Under the rear deck of a small quadcopter, a radio receiver of 17 x 11 x 3 mm, whose parts keep within 13 x 9 mm on a 1 mm board, is taped flat to the plate, in the open. This part shuts it in against grass, grit and knocks. Four M2 screws already pass up through the deck there, on a 25.5 mm square centred on the receiver, and the part may share them. On the long centreline, a flat lead of four 0.6 mm wires side by side leaves at one end and a 1.1 mm coaxial cable at the other, both 0.9 mm below the deck. The ground is 9.5 mm below the deck, and the part should keep at least 4 mm off it. The run is 3,000 a year.

I share the four screws, so the cover is a shallow box on a flange with an ear at each screw. No extra fixings are needed.

The pocket is 17.6 x 11.6 mm at the deck and 3.6 mm deep, which gives the receiver's board 0.3 mm all round, its parts at least 1.1 mm at the floor's rounded edge, and 0.6 mm above them before the tape is counted. The tape needs that room: in a pocket 3.1 mm deep, tape 0.1 mm thick would take up the whole gap, and the screws would press the cover onto the receiver. At 3.6 mm the pocket suits tape of up to 0.3 mm, with 0.3 mm still free. With a 1.2 mm wall the cover stands 4.8 mm below the deck, and 4.7 mm stays free above the ground.

Each end has a channel in the rim, 2.8 mm wide at its mouth, 2.6 mm at its floor and 1.7 mm high. The flat lead sets the width: its four wires are 2.4 mm wide, and a channel 2.2 mm wide at its mouth would be only 2.1 mm wide at their level and pinch them. At 2.7 mm there, both lead and coax leave without being pinched. That leaves about 0.8 mm open on each side of the coax, and gaps over and under the wires, where grit can get in, so a dab of neutral-cure silicone closes both channels once the cover is on. A raised rib, 5.2 mm wide at the deck, carries the 1.2 mm wall beside and over the channels, since they would otherwise cut right through the flange.

ABS is light, tough and does not conduct next to a bare board. The pocket has about 2 degrees of draft and the channels open toward the deck, as it does, so a plain two-part mould makes it.

CAD program (CadQuery, mm):

```python
"""Receiver cover. It lies upside down: z = 0 meets the deck's underside."""

import cadquery as cq

M2_CLEAR = 2.2
AIR_PITCH = 25.5
RECEIVER_L, RECEIVER_W, RECEIVER_H, COVER_WALL = 17, 11, 3, 1.2
COVER_EAR = [(15.5, 11), (17.5, 13.5), (17.5, 18.7), (10.5, 18.7), (7, 16)]  # a quarter of the cover's flange, which follows the deck


def both(half):
    """The whole of an outline that is symmetric about its first axis."""
    return [*half, *[(x, -y) for x, y in reversed(half)]]


def upright(half):
    """The whole of an outline that is symmetric about its second axis."""
    return [*half, *[(-x, y) for x, y in reversed(half)]]


def cover_box(wall):
    """The pocket for the receiver and its tape, with 2 degrees of draft, grown by wall."""
    x, y = RECEIVER_L / 2 + 0.3 + wall, RECEIVER_W / 2 + 0.3 + wall
    sections = [
        cq.Sketch().rect(2 * (x - lean), 2 * (y - lean)).vertices().fillet(0.6 + wall).reset().moved(cq.Location((0, 0, z)))
        for z, lean in ((0, 0), (RECEIVER_H + 0.6 + wall, 0.12))
    ]
    return cq.Workplane("XY").placeSketch(*sections).loft().faces(">Z").edges().fillet(0.5 + wall)


def cover_ways():
    """Channels in the rim for the receiver's flat lead and its coax. Silicone closes them once the cover is on."""
    return cq.Workplane("YZ").polyline(upright([(1.4, 0), (1.3, 1.7)])).close().extrude(AIR_PITCH / 2 + 4, both=True)


flange = (
    cq.Workplane("XY")
    .polyline(both([*[(-x, y) for x, y in COVER_EAR], *reversed(COVER_EAR)]))
    .close()
    .extrude(COVER_WALL)
    .edges("|Z")
    .fillet(1.2)
    .faces(">Z")
    .workplane(origin=(0, 0, 0))
    .rarray(AIR_PITCH, AIR_PITCH, 2, 2)
    .hole(M2_CLEAR)
)
ridge = (
    cq.Workplane("YZ")
    .polyline(upright([(2.6, 0), (2.5, 1.7 + COVER_WALL)]))
    .close()
    .extrude(COVER_EAR[0][0], both=True)
)

result = flange.union(cover_box(COVER_WALL)).union(ridge).cut(cover_box(0)).cut(cover_ways())
```
